A robot's gripper opens as a bronze crosshead travels outward along a turning lead screw. Nothing yet keeps it from running off the end.

What is needed is an end stop on the screw.

- The screw is M10 × 1.5, and 9.5 mm of thread remain beyond the crosshead's outermost position.
- The crosshead's end face is 20 × 24.2 mm, with the screw at its centre.
- The stop turns with the screw between two plates 24.4 mm apart.
- The drive gives 2 N m and pushes the crosshead with up to 2,000 N.
- It must never work loose, in either sense of rotation, under vibration.
- Its position is set during assembly, once the jaws' opening has been checked.
- Grit and rain reach it. 30 a year.

The stop has to be adjustable first and immovable afterwards. A nut gives the first, and a pin through nut and screw the second. Once the nut is set, the screw is drilled through the nut's own cross hole, so the two holes always line up.

The nut is a slice of stainless steel 303 hexagon bar, sawn, tapped M10 and cross-drilled. Thirty a year need nothing more elaborate, and the flats take a spanner while it is being set.

It is 8 mm long, which fits the 9.5 mm left and gives five turns of thread for the 2,000 N. At 16 mm across flats it measures 18.5 mm over the corners and turns about 3 mm clear of each plate.

The 2.5 mm hole enters on a flat, where a drill starts true. The pin only resists turning: 2 N m across a 10 mm screw is 200 N at each side.

The model, in OpenSCAD:

```openscad
// Spindle stop nut.

$fn = 96;

STOP_NUT_FLATS = 16;
STOP_NUT_H = 8;
STOP_NUT_PIN = 2.5;
eps = 0.01;

module hexagon(flats, h) {
    cylinder(d = flats / cos(30), h = h, center = true, $fn = 6);
}

module bore(d, h) {
    cylinder(d = d, h = h + 2 * eps, center = true);
}

difference() {
    hexagon(STOP_NUT_FLATS, STOP_NUT_H);
    bore(10, STOP_NUT_H);
    rotate([90, 0, 0])
        bore(STOP_NUT_PIN, STOP_NUT_FLATS);
}
```
